One of two arms that join a prosthetic forearm to its elbow axle. Datum: the axle's centre; b is back, d is down, in mm.

- Axle: hexagon 14.04 across flats, 3.8 long, corners front and back, turned off to 15.92 across. A screw head of 19 clamps the arm to a shoulder with 2 kN.
- Ball bearing 13 x 4 at b 10, d 90, loaded with about 180 N.
- Two 3 mm dowels at b 24, d 43 and d 53.
- Crosspiece on the inner face: M3 threads at d 116, b -4 and b 20.5.
- At full bend the upper arm's rim has its corner at b 8.9, d 28.2, and runs on to b -6.8, d 53.8.
- A shell slides over the outer face with 0.2 mm of room.
- Flat circuits, 5.5 wide, cross from outside to inside near d 68.
- Load: half of 230 N at d 305, forward or back.
- 120 a year.

Half the load puts 115 N x 0.305 m = 35 N m on the hexagon, in both directions, so any play would hammer it loose. The hole is 14.00 mm, which makes the fit 0.04 mm tight, and a small lead-in on the inner face starts it on the axle. It is a chamfer of 0.3 mm along all six edges of the hexagon, because a round countersink of 14.6 mm would clear only the middle 4 mm of each 8 mm flat.

The arm is milled from 4 mm plate, as thick as the bearing is wide. A cutter can't reach into the hexagon's corners, so that hole is wire-cut. The wire leaves a radius of about 0.15 mm there, which the axle's turned corners clear. 7075 is chosen for the neck. The upper arm's rim forces a notch into the front edge at d 28, and about 18 mm of width is left there. The moment is 115 x 277 = 32 N m and the section 4 x 18² / 6 = 216 mm³, so the stress is about 150 MPa before the notch's own effect. The notch has a radius of 4 mm.

The crosspiece's screws are countersunk, because the shell passes the outer face. A 13 mm window at d 68 lets the circuits through, and a second one above it takes out another 1.5 g. The dowel holes are reamed 0.02 mm small, and the bearing is bonded in 0.04 mm of play.

CAD program (FreeCAD, mm):

```python
"""Inner side arm.

The origin is the axle's centre, on the outer face: x is b, y is -d (up), and z runs to the inner face.
In the tables, y and z stand for b and -d.
"""

import math
import FreeCAD as App
import Part
from FreeCAD import Vector

CLEAR = {2: 2.4, 2.5: 2.9, 3: 3.4, 4: 4.5}  # ISO 273 medium
SINK = {2: 4.5, 2.5: 5.6, 3: 6.72, 4: 8.96}  # ISO 10642 heads
TIGHT, BOND = 0.02, 0.04  # by which a dowel's hole is reamed small, and the play of a bonded seat


def polar(r, angle):
    return r * math.cos(math.radians(angle)), r * math.sin(math.radians(angle))


AXLE_HEX = 14
ARM_T = 4
ARM_HUB = 14
HEX_LEAD_IN = 0.3
SIDE_ARM = ((6, -24), (11, -28.4, 4), (-2, -48, 20), (-2, -74, 20), (-8, -104, 20), (-8, -120, 3), (24, -120, 3), (26, -62, 30), (28, -56, 6), (28, -24, 10))
ARM_WINDOWS = ((12, -68, 13), (12, -49, 13))  # y, z, diameter
CAM_AT = (10, -90)
CAM_BEARING = 13
YOKE_PINS = ((24, -43), (24, -53))
BULKHEAD_S = 112
BULKHEAD_T = 8
BULKHEAD_SIDE_Y = (-4, 20.5)


def outline(corners):
    """A polygon; a third number rounds that corner."""
    points = [Vector(c[0], c[1], 0) for c in corners]
    bends = []
    for i, corner in enumerate(corners):
        p = points[i]
        if len(corner) < 3:
            bends.append((p, None, p))
            continue
        radius = corner[2]
        back = (points[i - 1] - p).normalize()
        ahead = (points[(i + 1) % len(points)] - p).normalize()
        half = back.getAngle(ahead) / 2
        reach = radius / math.tan(half)
        middle = p + (back + ahead).normalize() * (radius / math.sin(half) - radius)
        bends.append((p + back * reach, middle, p + ahead * reach))
    edges = []
    for i, (start, middle, end) in enumerate(bends):
        edges.append(Part.LineSegment(bends[i - 1][2], start).toShape())
        if middle is not None:
            edges.append(Part.Arc(start, middle, end).toShape())
    return Part.Face(Part.Wire(edges))


def hexagon(flat, z):
    """A hexagon with a corner on +x; flat is the radius to its flats."""
    r = flat / math.cos(math.radians(30))
    return Part.makePolygon([Vector(*polar(r, 60 * (i % 6)), z) for i in range(7)])


def sunk(d, depth, point, way):
    """The seat of a countersunk screw; way points into the face."""
    head, hole = SINK[d] / 2, CLEAR[d] / 2
    cone = Part.makeCone(head, hole, head - hole, point, way)
    return cone.fuse(Part.makeCylinder(hole, depth, point, way))


ARM_SCREWS = [(y, -BULKHEAD_S - BULKHEAD_T / 2) for y in BULKHEAD_SIDE_Y]


outer = 0

plan = outline([(0, 0), polar(ARM_HUB, 236), *SIDE_ARM[1:], polar(ARM_HUB, 32)])
arm = plan.extrude(Vector(0, 0, ARM_T))
arm = arm.fuse(Part.makeCylinder(ARM_HUB, ARM_T)).removeSplitter()

arm = arm.cut(Part.Face(hexagon(AXLE_HEX / 2, 0)).extrude(Vector(0, 0, ARM_T)))
for y, z, d in (*ARM_WINDOWS, *((*spot, 3 - TIGHT) for spot in YOKE_PINS), (*CAM_AT, CAM_BEARING + BOND)):
    arm = arm.cut(Part.makeCylinder(d / 2, ARM_T + 2, Vector(y, z, -1)))
for spot in ARM_SCREWS:
    arm = arm.cut(sunk(3, 5, Vector(*spot, outer), Vector(0, 0, 1)))

# the lead-in, a chamfer along the hexagon's six edges on the inner face
lead_in = Part.makeLoft([hexagon(AXLE_HEX / 2 + HEX_LEAD_IN - depth, ARM_T - depth) for depth in (1, 0)], True, True)
arm = arm.cut(lead_in)

result = arm
Part.show(result)
```
